A wire clamp in our breaker is a steel cage that slides 7.85 mm forward as it closes. Its end edges are live and lie just inside the wire opening. We need a guard that covers them, and that also keeps a wire from being pushed in behind the cage once it has closed.

Datum: the open cage's rear face.
- Cage: 15.4 mm long in the direction of travel, 13 wide.
- Wire opening in the case: from 2 to 10 ahead of the datum, 8.2 wide. With the cage open it must be entirely free.
- Space between cage end and case wall: 0.9 mm.
- Side guides: 10.9 apart.
- Behind the cage there is 5.2 mm of room in the space between cage end and case wall, but only 1.3 level with the cage; ahead, 24.2 to the flange of the clamping screw, which does not travel.

The guard sees no load beyond a prodding wire. It must insulate and must not feed a flame. Six per breaker, 3,000,000 a year.

If the guard travels with the cage, one blade can do both jobs. Two lugs, 1.2 mm deep, reach round the cage's front and rear faces with 0.05 mm of play each and carry it along, so it needs no fastening.

The blade is 0.7 mm thick in the 0.9 mm space and 10.6 wide between the guides. Its window matches the wire opening, 8 x 8.2 mm, and leaves a 1.2 mm strip on each side.

Behind the cage the blade runs on for 5 mm, nearly all the room there is. With the cage shut, its rear edge stands 7.85 - 5 = 2.85 mm ahead of the datum. The opening begins at 2, so a slit of only 0.85 mm remains, too narrow for an installation wire.

The front lug ends 16.15 mm ahead, or 24 when shut, which leaves 0.2 mm to the screw's flange at 24.2. The rear lug takes 0.75 of the 1.3 mm behind the cage.

Flame-retardant PA6 is tough at this thickness. Blade and lugs all draw in one direction, so a plain two-plate mould makes it.

CAD program (CadQuery, mm):

```python
"""Shutter. Covers the cage's live end edges, travels with the cage by two lugs, and shuts the room behind it

X runs forward, and the open cage's rear face is at X = 14. Z runs from the cage's end, at 0, out to the case wall.
"""

import cadquery as cq

RIB = 1.2
PLAY = 0.15
SEAT_PLAY = 0.05
SLIP = 0.1
MOUTH_W = 8
MOUTH_X = (16, 24)
PLATE_X = MOUTH_X[1]
PLATE_T = 1.2
CAGE_T = 2
SHUTTER_X, SHUTTER_T, SHUTTER_W = 9, 0.7, 10.6
CAGE_BACK, CAGE_FRONT = MOUTH_X[0] - CAGE_T / 2, PLATE_X + PLATE_T + PLAY + CAGE_T / 2
CAGE_LAP = CAGE_FRONT + CAGE_T + SEAT_PLAY

back, front = CAGE_BACK - CAGE_T / 2 - SEAT_PLAY, CAGE_LAP + CAGE_T / 2 + SEAT_PLAY
end = front + SHUTTER_T

plate = (
    cq.Workplane("XY")
    .moveTo((SHUTTER_X + end) / 2, 0)
    .rect(end - SHUTTER_X, SHUTTER_W)
    .moveTo((MOUTH_X[0] + PLATE_X) / 2, 0)
    .rect(PLATE_X - MOUTH_X[0], MOUTH_W + 2 * SLIP)
    .extrude(SHUTTER_T)
)
lugs = (
    cq.Workplane("XY")
    .pushPoints([(back - SHUTTER_T / 2, 0), (front + SHUTTER_T / 2, 0)])
    .rect(SHUTTER_T, SHUTTER_W)
    .extrude(-RIB)
)
shutter = plate.union(lugs)

result = shutter
```
